- Holds a folded ramp on a stair climber by a rod on the ramp, and keeps the wheelchair's frame from hitting the steel cheek below.
- Datum: along the cheek's front edge from the column's pivot, and out from that edge.
- Cheek: 12 mm plate with a dovetail tongue from 7 to 37 mm along, 12 mm high, 20 mm wide at the root and 30 mm at the top.
- Rod: 14 mm steel, at 60 along and 42 out when folded. It arrives from the front, swinging 185 mm from its hinge.
- Chair contact: round −20 along, to be met at least 50 mm out.
- Across: stay links move 0.5 mm inboard of the cheek's inner face; the ramp's wall is 15 mm outboard of that face.
- Each ramp weighs about 6 kg. It must stay folded with the column 3.6° past plumb, and open by a hand pull.
- Quantity: 600 a year.

Snap and buffer both need something soft, so one EPDM moulding does both. It is pressed in a simple mould. Every outline runs straight across the cheek, so the two halves part sideways without slides.

A foot 110 mm long and 18 mm high grips the dovetail tongue, with 6 mm of rubber over its top. The dovetail alone would let it slide off sideways, so the foot is glued on. From it a 7 mm web carries two round knobs, 36 mm across and 14 mm wide. They fit between the stay links and the ramp's wall with 0.5 and 1 mm to spare.

The upper knob has a 14 mm seat for the rod. Its mouth is 12.6 mm wide, so the rubber must stretch 1.4 mm to let the rod in or out, and it flares forwards to guide the rod. Plumb plus 3.6° asks at most about 9 N at the rod, with the ramp's weight some 460 mm above its hinge. The pull that opens it is to be tested.

The lower knob stands 54 mm off the cheek and meets the chair's frame before the steel does. The lips of the upper knob's mouth stand 57 mm off, so a tube that runs past both knobs touches those first.

The model, in build123d:

```python
"""Ramp catch.

x runs along the cheek's front edge and y out of it, both from the column's pivot, so that edge lies at y = 52.
z runs across the cheek from the middle of the knobs, 7 mm outboard of the cheek's inner face.
"""

import functools
import math
from build123d import *

def sin(degrees):
    return math.sin(math.radians(degrees))


def cos(degrees):
    return math.cos(math.radians(degrees))


def polar(radius, degrees, centre=(0, 0)):
    return centre[0] + radius * cos(degrees), centre[1] + radius * sin(degrees)


def turned_by(point, degrees):
    return point[0] * cos(degrees) - point[1] * sin(degrees), point[0] * sin(degrees) + point[1] * cos(degrees)


CHEEK_X, CHEEK_T, CHEEK_N = 165, 12, 52
CROSS_ROD = (3, 38)
HINGE = (-125, 95)
CATCH_U, CATCH_X, CATCH_W, CATCH_R, BUFFER = (-36, 74), 172, 14, 18, (-20, 88)
HINGE_D = 16
ROD_D = 14
STAY_ROD_U = 185
RAMP_N = -HINGE_D / 2
SHORT_LINK = 110
LONG_LINK = 164


def knee(opened):
    """The stay's rod and knee with the ramps opened so far, and the angles of its short and long link."""
    rod = tuple(p + q for p, q in zip(HINGE, turned_by((STAY_ROD_U, RAMP_N + ROD_D / 2), opened)))
    span = math.dist(CROSS_ROD, rod)
    short = math.degrees(math.atan2(rod[1] - CROSS_ROD[1], rod[0] - CROSS_ROD[0]) + math.acos((SHORT_LINK**2 + span**2 - LONG_LINK**2) / (2 * SHORT_LINK * span)))
    joint = polar(SHORT_LINK, short, CROSS_ROD)
    return rod, joint, short, math.degrees(math.atan2(joint[1] - rod[1], joint[0] - rod[0]))


STAY_ROD, KNEE, SHORT_ANGLE, LONG_ANGLE = knee(0)
piece = functools.cache


def outline(*corners):
    """A face through corners (x, y) or (x, y, fillet radius)."""
    edges, ends = [], []
    for before, corner, after in zip(corners[-1:] + corners[:-1], corners, corners[1:] + corners[:1]):
        tip, radius = Vector(corner[:2]), corner[2] if len(corner) > 2 else 0
        back, on = (Vector(before[:2]) - tip).normalized(), (Vector(after[:2]) - tip).normalized()
        half = back.get_angle(on) / 2
        ends.append((tip + back * (radius * cos(half) / sin(half)), tip + (back + on).normalized() * (radius / sin(half) - radius), tip + on * (radius * cos(half) / sin(half)), radius))
    for (start, middle, end, radius), following in zip(ends, ends[1:] + ends[:1]):
        if radius:
            edges.append(Edge.make_three_point_arc(start, middle, end))
        if (following[0] - end).length > 1e-6:
            edges.append(Edge.make_line(end, following[0]))
    face = Face(Wire(edges))
    return face if face.normal_at().Z > 0 else -face


DOVETAIL = [(32, CHEEK_N), (37, CHEEK_N + 12, 2), (7, CHEEK_N + 12, 2), (12, CHEEK_N)]


@piece
def make_ramp_catch():
    # The upper knob snaps over the stay rod and holds the folded ramp; the lower one keeps the chair's frame off the cheek.
    (u, n), mouth, foot = STAY_ROD, ROD_D / 2 - 0.7, CHEEK_N + 18
    knob = Plane.XZ * outline((0, -CATCH_W / 2), (CATCH_R, -CATCH_W / 2, 6), (CATCH_R, CATCH_W / 2, 6), (0, CATCH_W / 2))
    with BuildPart() as catch:
        extrude(outline((CATCH_U[0], CHEEK_N), *DOVETAIL[::-1], (CATCH_U[1], CHEEK_N), (CATCH_U[1], foot, 5), (CATCH_U[0], foot, 5)), CHEEK_X + CHEEK_T - CATCH_X, both=True)
        extrude(outline((CATCH_U[0] + 5, foot), (CATCH_U[1] - 3, foot), (CATCH_U[1] - 3, n), (u - 12, n + 4), (20, n - 12, 60), (BUFFER[0] + 10, BUFFER[1] + 6), (CATCH_U[0] + 5, BUFFER[1])), CATCH_W / 4, both=True)
        with Locations(STAY_ROD, BUFFER):
            add(Solid.revolve(knob, 360, Axis.Z))
        with BuildSketch():
            with Locations(STAY_ROD):
                Circle(ROD_D / 2)
            add(outline((u - mouth, n), (u + mouth, n), (u + mouth, n + 9), (u + mouth + 5, n + CATCH_R), (u - mouth - 5, n + CATCH_R), (u - mouth, n + 9)))
        extrude(amount=CATCH_W, both=True, mode=Mode.SUBTRACT)
    return catch.part


result = make_ramp_catch()
```
